Two hardened gear pins, each 2 mm across and 9 mm apart, stand in a servo's lower deck. As the moulded nylon cover comes down, both free ends must enter it together and then be held sideways. One design of bush serves both places. With the upper face of the gears at z = 0, the pins end at about z 2.4 and 2.0. The cover has a 6 mm boss round each pin, its underside at z 0.25, with a 3.52 mm pocket that the bush is pressed into, and roof space to z 2.6. The gears need about 0.2 mm of end play, and must not rub on the nylon. The worse pin pushes with 210 N at stall. Two per servo make 60,000 a year.

Both pins have to be found blind, so the bush slides over them rather than gripping. Its bore is 2.02 mm, with a 0.3 mm chamfer at each mouth to lead the pins in.

Brass C360, turned from bar, separates the hard pin from the nylon. The outside is 3.6 mm across and 2.2 mm long, with about 1.8 mm of straight wall. The worst load on the plastic is then 210/(3.6 × 1.8) = 32 MPa; the bare pin over the same length would give 58 MPa. The 6 mm boss keeps about 1.2 mm of nylon round it.

A smooth outside, 0.08 mm larger than its pocket, would stretch the nylon by 0.08/3.52 = 2.3% and could split the boss. So the wall has a fine straight knurl, 3.6 mm over the tips and 3.32 mm in its 24 grooves, and the bush is pressed in hot: the tips sink into softened nylon instead of stretching it. The oversize adds 0.45 mm² to the bush's section and the grooves take away 0.46 mm², so the nylon that the tips displace about fills the grooves, and the whole wall bears.

Set at z 0.2, the lower face stands 0.05 mm proud of the boss, so a gear that rises meets brass. The upper end comes to z 2.4, within the roof space. That end has a 0.3 mm chamfer outside to start it in the cover; the other has 0.1 mm.

The model, in build123d:

```python
"""Cover insert, as it stands in the servo; z = 0 is its lower face, 0.2 mm above the gears' upper face."""

from build123d import *

LEAD_IN = 0.3
SLIP_BORE = 2.02
EDGE = 0.1  # outer chamfer at the lower end
COVER_INSERT_D = 3.6  # over the knurl's tips
COVER_INSERT_L = 2.2
KNURL_GROOVES = 24
KNURL_DEPTH = 0.14


def half_section(points):
    """A closed (r, z) outline to revolve about z."""
    with BuildSketch(Plane.XZ) as section:
        with BuildLine():
            Polyline(points, close=True)
        make_face()
    return section.sketch


def bored(outline, bore, chamfer=EDGE):
    """Closes an outline round a through bore with chamfered mouths."""
    r, low, high = bore / 2, outline[0][1], outline[-1][1]
    return [*outline, (r + chamfer, high), (r, high - chamfer), (r, low + chamfer), (r + chamfer, low)]


def cover_insert_outline():
    r = COVER_INSERT_D / 2
    return [(r - EDGE, 0), (r, EDGE), (r, COVER_INSERT_L - LEAD_IN), (r - LEAD_IN, COVER_INSERT_L)]


with BuildPart() as bush:
    revolve(half_section(bored(cover_insert_outline(), SLIP_BORE, LEAD_IN)), Axis.Z)
    # straight knurl of 90 degree grooves, which fill with nylon as the bush is pressed in hot
    mouth = KNURL_DEPTH + 0.05  # just past the tips
    with BuildSketch():
        with PolarLocations(COVER_INSERT_D / 2 - KNURL_DEPTH, KNURL_GROOVES, start_angle=180 / KNURL_GROOVES):
            Polygon((0, 0), (mouth, -mouth), (mouth, mouth), align=None)
    extrude(amount=COVER_INSERT_L, mode=Mode.SUBTRACT)

result = bush.part
```
